In a circuit breaker's spring mechanism, a cam pushes a roller on the rocker to close the contacts, and a hook then holds a second roller beside it. Both rollers, the rocker's arms and two drive links share this pin. Distances are from the outer face of the first arm.
- Rocker arms at 0 to 5 and 45 to 50 mm; links at 5.5 to 10.5 and 39.5 to 44.5 mm; all with 12 mm holes.
- Needle bearings without inner rings, for a 12 mm shaft, at 12.4 to 22.4 and 26.5 to 36.5 mm.
- Either roller carries about 2,100 N, one at a time.
- The pin goes in along its axis through a 20 mm hole in a frame plate. Another plate stands at 56 mm.
- 10,000 operations; 1,500 breakers a year, with one such pin in each.

With no inner rings in the bearings, the needles roll directly on this pin. A soft surface would soon be dented by them, so the pin is turned from 16MnCr5, case-hardened and ground. The core stays tough under the cam's blows.

- The shank is 11.99 mm in diameter over its whole length, a close fit for the needles. Arms and links turn on the same ground surface.
- Bending: 2,100 N from the cam roller, between links 34 mm apart, gives 15 N m and 90 MPa.
- The head is 17 mm across, so it passes the 20 mm hole in the plate and still covers the arm's 12 mm hole.
- At the other end a clip sits in a groove at 50.3 mm, just beyond the second arm. The groove is clear of both raceways and of the bending.
- The tip ends at 53.5 mm, 2.5 mm short of the far plate. A nut would hardly fit there.

The model, in FreeCAD:

```python
"""Roller pin. The needles run on its shank, 12 h6."""

import FreeCAD as App
import Part
from FreeCAD import Vector

RUNNING = 0.05
END_PLAY = 0.3
RELIEF_R = 0.5
CLIPS = {5: (4, 9, 0.7), 6: (5, 11, 0.7), 8: (6, 12, 0.7), 10: (8, 16, 1), 12: (9, 18.5, 1.1), 16: (12, 23, 1.3)}  # DIN 6799, by shaft: groove, outside, thickness
LINK_PLAY = 0.5
PIN_D = 12
ROLLER_X = -33
ROLLER_W = 28
LINK_T = 5
NEEDLE_PLAY = 0.01
LINK_XS = (ROLLER_X - LINK_PLAY - LINK_T, ROLLER_X + ROLLER_W + LINK_PLAY)
ROCKER_XS = (LINK_XS[0] - LINK_PLAY - LINK_T, LINK_XS[1] + LINK_T + LINK_PLAY)


def polyline(points):
    """Edges through the points (r, z) of a half section."""
    return Part.makePolygon([Vector(r, 0, z) for r, z in points]).Edges


d = PIN_D
grip = ROCKER_XS[1] + LINK_T - ROCKER_XS[0]
play = NEEDLE_PLAY

tip, rim, head_t = 3.5, 2.5, 2.5
edge, head_edge = 0.5, 0.3
shank_r = (d - play) / 2
head_r = d / 2 + rim
end = grip + tip
groove_r = CLIPS[d][0] / 2
groove_z0 = grip + END_PLAY
groove_z1 = groove_z0 + CLIPS[d][2] + RUNNING

head = polyline([
    (0, -head_t),
    (head_r - head_edge, -head_t),
    (head_r, -head_t + head_edge),
    (head_r, -head_edge),
    (head_r - head_edge, 0),
    (shank_r, 0),
])
grinding_relief = Part.Arc(
    Vector(shank_r, 0, 0),
    Vector(shank_r - RELIEF_R, 0, RELIEF_R),
    Vector(shank_r, 0, 2 * RELIEF_R),
).toShape()
shank = polyline([
    (shank_r, 2 * RELIEF_R),
    (shank_r, groove_z0),
    (groove_r, groove_z0),
    (groove_r, groove_z1),
    (shank_r, groove_z1),
    (shank_r, end - edge),
    (shank_r - edge, end),
    (0, end),
    (0, -head_t),
])

section = Part.Face(Part.Wire(head + [grinding_relief] + shank))
result = section.revolve(Vector(0, 0, 0), Vector(0, 0, 1), 360)
Part.show(result)
```
